This pinion links a bell-shaped brass wheel to the next wheel up in a small servo gearbox. Measure heights from the case's underside.

- It spins on a fixed hardened pin, 1.98 mm across, at up to 800 rpm in grease.
- It stands on a nylon turret whose top is at z=31.8. A brass bush limits it above, at z=37.7.
- The brass wheel's roof, z=32.0 to 34.4, must be fixed to it and brings in 0.18 N m at stall. The hole there can be cut to suit.
- It drives a 48-tooth wheel, module 0.3, 20°, profile shift -0.4, between z=35.1 and 37.5, at 9.0 mm centres.

Yearly need: 50,000.

Centres of 9.0 mm with 48 teeth leave twelve for the pinion. At 20° so few would be undercut, but the +0.4 shift that matches the wheel avoids it and thickens the roots.

That matters, because 0.18 N m at a 1.8 mm radius is about 100 N on teeth of module 0.3. Case-hardening steel, turned, reamed, hobbed and hardened, takes the load and gives the 2.01 mm bore a hard running surface. About 0.54 mm of steel remains between bore and roots.

The teeth run the full 5.65 mm length. Over the lower 2.55 mm their tips are cut from 4.44 to 4.0 mm, forming a toothed stub for the brass wheel and a shoulder that stops it at z=34.4. The stub reaches 0.15 mm below the wheel's roof, so hardened steel, not the wheel, rubs on the turret. End room is 0.05 mm below and 0.2 mm above.

The model, in CadQuery:

```python
"""Second pinion, standing on its stub: the part's z = 0 is z = 31.85 above the case's underside."""

import math
import cadquery as cq


def mesh(module, pinion, wheel, shift=0.4, angle=20):
    """The pinion's profile is shifted out, and the wheel's in by as much."""
    return (module, pinion, shift, angle), (module, wheel, -shift, angle)


SECOND_MESH = mesh(0.3, 12, 48)
BACKLASH = 0.02  # off each tooth
PINION_BORE = 2.01  # as reamed: it closes a little when the wheel is pressed on
GEAR_EDGE = 0.1
END_PLAY = 0.05
GEAR_GAP = 0.5  # between faces of gears that overlap: more than both can float
FIRST_Z = 27
FIRST_FACE = 0.8
SECOND_STUB_D = 4
BELL_H = 6.1
TRAIN_TOP_Z = 37.5
SECOND_Z = FIRST_Z + FIRST_FACE + GEAR_GAP
TURRET_Z = 31.8


def section(points):
    """Half a section, (radius, z), to revolve about z."""
    return cq.Workplane("XZ").polyline(points).close()


def tip_d(gear):
    module, teeth, shift, angle = gear
    return module * (teeth + 2 + 2 * shift)


def polar(r, angle):
    return r * math.cos(angle), r * math.sin(angle)


def half_tooth(gear, r, backlash):
    """Half the angle that an involute tooth covers at radius r."""
    module, teeth, shift, angle = gear
    a = math.radians(angle)
    here = math.acos(min(1, module * teeth / 2 * math.cos(a) / r))
    thickness = module * (math.pi / 2 + 2 * shift * math.tan(a)) - backlash
    return thickness / (module * teeth) + math.tan(a) - a - math.tan(here) + here


def tooth_gaps(gear, length, backlash=BACKLASH):
    """The gaps between involute teeth; one tooth points along +x."""
    module, teeth, shift, angle = gear
    root = module * (teeth / 2 - 1.25 + shift)
    out = tip_d(gear) / 2 + 0.05 * module
    start = module * teeth / 2 * math.cos(math.radians(angle))
    middle = (start + out) / 2

    def flank(r, side):
        return polar(r, side * (math.pi / teeth - half_tooth(gear, r, backlash)))

    gap = (
        cq.Workplane("XY")
        .moveTo(*flank(root, -1))
        .lineTo(*flank(start, -1))
        .threePointArc(flank(middle, -1), flank(out, -1))
        .lineTo(out + module, 0)
        .lineTo(*flank(out, 1))
        .threePointArc(flank(middle, 1), flank(start, 1))
        .lineTo(*flank(root, 1))
        .close()
        .extrude(length)
        .val()
    )
    return cq.Workplane("XY").polarArray(0, 180 / teeth, 360, teeth).eachpoint(lambda loc: gap.moved(loc))


SECOND_PINION = (SECOND_MESH[0], TRAIN_TOP_Z - TURRET_Z - END_PLAY, SECOND_STUB_D, SECOND_Z + BELL_H - TURRET_Z - END_PLAY)


def pinion_section(gear, length, stub_d, stub_l):
    r, s, e = tip_d(gear) / 2, stub_d / 2, GEAR_EDGE
    return [(PINION_BORE / 2, 0), (s - e, 0), (s, 2 * e), (s, stub_l), (r, stub_l), (r, length - e), (r - e, length), (PINION_BORE / 2, length)]


blank = pinion_section(*SECOND_PINION)
gear = SECOND_MESH[0]

result = (
    section(blank)
    .revolve(360, (0, 0, 0), (0, 1, 0))
    .cut(tooth_gaps(gear, max(z for _, z in blank)))
)
```
